Students will nudge walls and table legs with a robot that weighs 230 kg loaded, and its front bumper needs a soft face. Behind it is a straight aluminium bar, 604 mm long, with a flat front 19 mm high. A touch at 0.2 m/s carries about 4.6 J; harder crashes are not its job. It must stay on the bar without parts that could scratch furniture, and last in sun, rain and frost. 200 are needed a year, and a small tool is affordable.

The section is the same all along, so the part is extruded and cut to 604 mm. The die is small, and EPDM stands weather and frost.

Softness comes from depth and a hollow. The profile stands 32 mm out from the bar and has a cavity 8 mm deep and 10 to 11 mm high near its base. If a touch of 4.6 J just closes that cavity, the average force is 4.6 / 0.008 = 575 N. The real curve depends on the rubber's hardness and has to be tested.

The base is 18 mm high, half a millimetre inside the bar at each edge, and flat for gluing, so there are no clips or screws. A 3 mm floor under the cavity keeps the glued face whole. The sides taper to a tip rounded at 6.5 mm, which leaves no edge to mark furniture.

CAD program (CadQuery, mm):

```python
"""Bumper rubber."""

import cadquery as cq

BAR = 19.05
BAR_L = 604
RUBBER_D, RUBBER_TIP = 32, 6.5


def rubber_section():
    base = BAR / 2 - 0.5
    tip = [(-RUBBER_D, t * (RUBBER_TIP - 0.5)) for t in (1, -1)]
    return [(0, -base), (0, base), *tip], [(-3, -5.5), (-3, 5.5), (-11, 5), (-11, -5)]


length = BAR_L

skin, hollow = rubber_section()

result = (
    cq.Workplane("YZ")
    .polyline(skin)
    .close()
    .extrude(length / 2, both=True)
    .edges("|X and <Y")
    .fillet(RUBBER_TIP)
    .cut(cq.Workplane("YZ").polyline(hollow).close().extrude(length, both=True))
)
```
